Each jaw of a toy pincer has two flexible sides. A strut keeps them apart near the root and has to turn freely as the jaw curls.

1. It joins two parallel cross axles, 32 mm apart, each 4.7 mm over its arm tips.
2. It turns 20° each way on both.
3. It lies between two strips whose faces are 8.2 mm apart, and must not rub hard on them.
4. It carries 10 N along its length, pushed or pulled.
5. Children reuse it in other builds, so it needs holes every 8 mm that also take a snap pin with a 6 mm collar. The collar sinks 0.7 mm into each face that it meets.
6. 40,000 a year.

A stiff strut that turns on plastic axles can be a plain ABS beam. Holes every 8 mm over 32 mm make five. They are round and 4.9 mm wide, so the four arm tips of an axle run in them with 0.2 mm of play. Counterbores of 6.2 × 0.8 mm take the pin collars on both faces.

The beam is 7.8 mm thick, which leaves 0.2 mm to each strip, and 7.4 mm wide with round ends. Through a hole and its counterbores about 17 mm² is left, so 10 N gives 0.6 MPa.

For moulding, the holes are cored from both halves, with 0.6° of draft from the middle. Small pockets in both faces take out the thick spots between the holes, but leave a full rim round each hole.

The model, in build123d:

```python
"""Five-hole beam."""

import math
from build123d import *

pitch = 8
thick = 7.8                         # of a strip or beam
width = 7.4                         # of a beam
hole_d = 4.9
play = 0.2                          # of every running fit; it comes off the shaft
counter_d, counter_depth = 6.2, 0.8
axle_d = hole_d - play
axle_arm = 1.8
axle_root_r = 0.4
snug_d, snug_l = axle_d - 0.06, 2   # across the two arms that a rigid cross hole grips, and the length of its land
slip = 0.1                          # beside the arms in a rigid cross hole, and over the two that it leaves free
draft = 0.6
edge_r = 0.3
thin = thick / 2
pocket_l, pocket_w, pocket_depth, pocket_r = 6, 5.4, 2.8, 0.25
pocket_ring_d = 8.1                 # the rim round a counterbore is thicker, so that a pocket has no waist
crook_r = 1.5
lap_h, lap_reach = thin - play / 2, pitch / 2       # of a half lap at a beam's end; this beam has none


def step_to(point, heading, length=pitch):
    return point[0] + length * math.cos(math.radians(heading)), point[1] + length * math.sin(math.radians(heading))


def heading_of(a, b):
    return math.degrees(math.atan2(b[1] - a[1], b[0] - a[0]))


def midway(a, b):
    return Location(((a[0] + b[0]) / 2, (a[1] + b[1]) / 2), heading_of(a, b))


def holes(count, start=(0, 0), heading=0):
    return [step_to(start, heading, k * pitch) for k in range(count)]


def cross_section(across, arm, root_r):
    with BuildSketch() as section:
        Rectangle(2 * across, arm)
        Rectangle(arm, 2 * across)
        fillet(section.vertices().sort_by_distance((0, 0, 0))[:4], root_r)
        Circle(across / 2, mode=Mode.INTERSECT)
    return section.sketch


def seat_section():
    """It grips the arms along y and leaves those along x free, so that its wall springs oval and is not stretched."""
    gripping = cross_section(snug_d, axle_arm + slip, axle_root_r)
    with BuildSketch() as section:
        Circle((axle_d + slip) / 2)
        Rectangle(2 * axle_d, axle_arm + slip, mode=Mode.INTERSECT)
        add(gripping)
    return section.sketch


def pocket_pair(length, breadth, rim_d=0):
    """What drafted pockets take away from both faces of a beam. Between two holes the rims round them meet, and part the pocket in each face in two."""
    with BuildPart() as cores:
        with BuildSketch() as section:
            Rectangle(length, breadth)
            if rim_d:
                with GridLocations(pitch, 0, 2, 1):
                    Circle(rim_d / 2, mode=Mode.SUBTRACT)
            fillet(section.vertices(), pocket_r)
        extrude(amount=pocket_depth, taper=draft)
        mirror(about=Plane.XY.offset(thick / 2))
    return cores.part


cross_seat = seat_section()
cross_mouth = cross_section(axle_d + play, axle_arm + play, axle_root_r)
pockets = pocket_pair(pocket_l, pocket_w, pocket_ring_d)


def round_bore(height=thick):
    """What a round hole takes away, centred on z = 0 and drafted both ways. In a piece of full thickness it has a counterbore at each end."""
    radius, end, slope = hole_d / 2, height / 2, math.tan(math.radians(draft))
    floor = end - counter_depth if height == thick else end
    counterbore = [(counter_d / 2, floor), (counter_d / 2 + counter_depth * slope, end)] if height == thick else []
    half = [(radius, 0), (radius + floor * slope, floor), *counterbore, (0, end)]
    with BuildPart() as bore:
        with BuildSketch(Plane.XZ):
            Polygon(*dict.fromkeys([*((r, -z) for r, z in half[::-1]), *half]), align=None)
        revolve(axis=Axis.Z)
    return bore.part


def cross_bore(height=thick):
    """What a cross hole takes away from a rigid piece, centred on z = 0. It is drafted both ways from its land."""
    levels = (-height / 2, cross_mouth), (-snug_l / 2, cross_seat), (snug_l / 2, cross_seat), (height / 2, cross_mouth)
    with BuildPart() as bore:
        loft([Pos(Z=z) * section for z, section in levels], ruled=True)
    return bore.part


def rims(part):
    """The edges of a piece's bottom and top."""
    groups = part.edges().group_by(Axis.Z)
    return groups[0] + groups[-1]


def beam_cores(legs, crosses, height=thick, lap=None):
    """The holes along a beam's rows, and the pockets between them. crosses gives the angle of each hole that is a cross hole.
    At the hole lap, which ends the first row, only the lower half of the beam is left."""
    bore, keyed = round_bore(height), cross_bore(height)
    with BuildPart() as cores:
        for place in dict.fromkeys(p for places in legs for p in places):
            with Locations(Location((*place, height / 2), crosses.get(place, 0))):
                add(keyed if place in crosses else bore)
        if height == thick:
            with Locations(*(midway(a, b) for places in legs for a, b in zip(places, places[1:]) if lap not in (a, b))):
                add(pockets)
        if lap:
            with BuildSketch(Plane.XY.offset(lap_h)):
                with Locations(lap):
                    Rectangle(2 * lap_reach, 2 * width)
            extrude(amount=height, taper=-draft)
    return cores.part


legs = [holes(5)]
crosses = None
height = thick
lap = None

cores = beam_cores(legs, crosses or {}, height, lap)
with BuildPart() as part:
    with BuildSketch() as outline:
        for places in legs:
            with Locations(midway(places[0], places[-1])):
                SlotCenterToCenter(math.dist(places[0], places[-1]), width)
        line_ends = [v for e in outline.edges().filter_by(GeomType.LINE) for v in e.vertices()]
        if crooks := [v for v in outline.vertices() if line_ends.count(v) == 2]:
            fillet(crooks, crook_r)
    extrude(amount=height, taper=draft)
    fillet(rims(part), edge_r)
    add(cores, mode=Mode.SUBTRACT)

result = part.part
```
